Each jaw release in a lathe chuck needs a sprung piece that keeps its 36 mm bolt from turning until a key lifts it.
- It slides in a 6 mm drilled hole, parallel to the chuck's axis and square to the bolt's. Distances are from the bolt's axis.
- The bolt's rim is at 18. When locked, a 6 mm hole in the bolt faces this piece, and a catch inside stops it at 15.
- The key moves the catch to 17.5. The bolt must then turn under a hand torque of 10 Nm or less.
- While the key passes, the catch comes out to 18.9.
- At the unlocked end, a 5.5 mm hole, 2 mm deep, should give a click.
- A cover closes the hole at 58. A coil spring of 5.5 mm outside diameter needs at least 20 mm between them.
- 1,500 a year.

The front end has to do two opposite things: hold the bolt firmly at 15 mm, and let it go at 17.5. A 90 degree cone does both. It runs from a 4.5 mm land to the full 5.8 mm diameter in 0.65 mm. At rest the pin is 3 mm in the bolt, so 2.35 mm of straight side blocks the turn. Lifted by the key, only 0.5 mm of cone is left inside, and the edge of the bolt's hole pushes it out. The same cone clicks into the 5.5 mm hole.

If someone forces the locked bolt with 10 Nm, the pin sees 10 / 0.018 = 556 N, or 21 MPa in shear.

A length of 16 mm leaves 13 mm guided in the body at rest. With the catch fully out, the spring still has 23 mm.

It is plain turned O1 tool steel, hardened, with 0.2 mm of play in its hole.

The model, in OpenSCAD:

```openscad
// Pusher. Its front land lies at z = 0, which rests 15 mm from the bolt's axis; +z points to the bolt.

$fn = 96;

CATCH_D = 6;
PUSHER_D = CATCH_D;
PUSHER_L = 16;
PUSHER_TIP = 4.5;
LOOSE = 0.2;  // play of pins in drilled holes

// A solid of revolution about z from [diameter, z] corners.
module turned(profile) {
    rotate_extrude()
        polygon([for (p = profile) [p[0] / 2, p[1]]]);
}

d = PUSHER_D - LOOSE;

turned([
    [0, 0],
    [PUSHER_TIP, 0],
    [d, (PUSHER_TIP - d) / 2],
    [d, -PUSHER_L],
    [0, -PUSHER_L]
]);
```
